One finger of a bag gripper. Ten hang from each of two bars, reach under a filled bag and lift it off a roller conveyor.

- Datum: the top of the bar, at the finger's root. The bar is 20 mm thick and 40 wide, with a 16 mm upright hole, and is cross-drilled for a 6 mm pin at half its thickness.
- The bar lies 290 mm from the gripper's middle; bags are 440 mm wide. It must stay at least 50 mm above the rollers.
- Rollers: 50 mm across, 80 mm pitch. Fingers pass between them, and the space is open for 100 mm below their tops.
- To open, the bar swings outward about an axis 226 mm above the datum and 40 mm nearer the gripper's middle.
- Load: 60 N, at worst all at the tip.
- Touches feed bags, in dust and damp.
- 6,000 a year.

A bent round rod does the whole job: no weld, no edge to tear a bag. Stainless 304 needs no coating that bags would rub off. The ends are chamfered by 1 mm.

At 16 diameter it has 7 mm to each roller. It drops 75 from the bar's underside to its centre line, which keeps the bar 67 above the bag's underside. It then runs 215 inward, so 145 mm of each half of the bag is carried.

Length is limited by the swing. As the bar opens, the tip passes below its axis and dips about 60 mm under the bag, of 100 allowed. Reaching the middle, it would dip about 100.

60 N at the tip gives 12.9 N m, or 32 MPa in the plain rod. At the 6 mm cross hole, which leaves 146 mm³, it is 88 MPa at most. The bend has a 32 radius, twice the diameter. One pin through bar and root stops the tine from turning or dropping, and a bent one is soon changed.

The part in FreeCAD (millimetres):

```python
"""Tine."""

import FreeCAD as App
import Part
from FreeCAD import Vector

COMB_THICK = 20
TINE_D = 16
TINE_DROP = 75
TINE_LONG = 215
TINE_BEND = 32
TINE_PIN = 6
TINE_EDGE = 1

drop = TINE_DROP + COMB_THICK
straight = drop - TINE_BEND

shank = Part.makeCylinder(TINE_D / 2, straight, Vector(0, 0, -straight))
profile = Part.Face(Part.Wire(Part.makeCircle(TINE_D / 2, Vector(0, 0, -straight))))
bend = profile.revolve(Vector(-TINE_BEND, 0, -straight), Vector(0, 1, 0), 90)
arm = Part.makeCylinder(TINE_D / 2, TINE_LONG - TINE_BEND, Vector(-TINE_LONG, 0, -drop), Vector(1, 0, 0))
tine = shank.multiFuse([bend, arm]).removeSplitter()

ends = [e for e in tine.Edges if e.CenterOfMass.z > -0.01 or e.CenterOfMass.x < -TINE_LONG + 0.01]
tine = tine.makeChamfer(TINE_EDGE, ends)

TINE_HOLE = Part.makeCylinder(TINE_PIN / 2, TINE_D + 2, Vector(-TINE_D / 2 - 1, 0, -COMB_THICK / 2), Vector(1, 0, 0))
result = tine.cut(TINE_HOLE)
Part.show(result)
```
